At the twist grip, a throttle cable's wire hooks into the drum. Design the end piece that does the hooking.

The drum's pocket is a cross bore 6.3 mm in diameter and 6.8 mm wide. The wire, 1.2 mm 7 × 7 galvanised rope, leaves at right angles to the pocket's axis, and the piece must swivel as the drum turns so that the wire does not kink.

During fitting the piece is pushed, wire and all, through a threaded hole with an 8.9 mm core. On the loose cable it must be stopped by a 4 mm bore.

It has to hold 300 N. The wire's other end is still bare at this stage, so this joint can be made before the wire goes into the cable. 20,000 a year.

A barrel lying across the wire can swivel in the pocket, and since the wire is still loose it can go into a die. So the barrel is zinc, die cast round the wire's end.

The strands are first upset into a cage about 3 mm across, at the barrel's centre. The zinc locks round it, and 300 N presses on (9 − 1.44) × π/4 = 5.9 mm², or 51 MPa, which is modest for cast zinc. At least 1.5 mm of metal surrounds the cage. A pull test still has to prove the joint.

The barrel is 6 mm in diameter and 6.5 mm long. The die parts through the wire's axis, so the wire lies in the parting and each half of the barrel tapers 1.5° towards its end. The ends are rounded by 0.5 mm. That brings the size across the corners down to 8.3 mm, which passes the 8.9 mm hole, while the 4 mm bore stops it.

The model, in OpenSCAD:

```openscad
// Barrel nipple.

$fn = 96;

wire_d = 1.2;
barrel_d = 6;
barrel_l = 6.5;
barrel_edge = 0.5;
barrel_draft = 1.5;
cage_d = 3;

// The end of the wire that the barrel is cast round.
module wire_end(length) {
    translate([0, 0, -length])
        cylinder(d = wire_d, h = length);
    sphere(d = cage_d);
}

// Half of the barrel's outline, widest at mid-length, with rounded ends.
module barrel_profile() {
    edge_z = barrel_l / 2 - barrel_edge;
    edge_r = barrel_d / 2 - edge_z * tan(barrel_draft)
             - barrel_edge / cos(barrel_draft);
    steps = $fn / 4;
    edge = [
        for (i = [0 : steps])
            let (a = barrel_draft + (90 - barrel_draft) * i / steps)
                [edge_r + barrel_edge * cos(a), edge_z + barrel_edge * sin(a)]
    ];

    polygon(concat(
        [[0, -barrel_l / 2]],
        [for (i = [steps : -1 : 0]) [edge[i][0], -edge[i][1]]],
        [[barrel_d / 2, 0]],
        edge,
        [[0, barrel_l / 2]]
    ));
}

module barrel() {
    difference() {
        rotate([0, 90, 0])
            rotate_extrude()
                barrel_profile();
        wire_end(barrel_d);
    }
}

barrel();
```
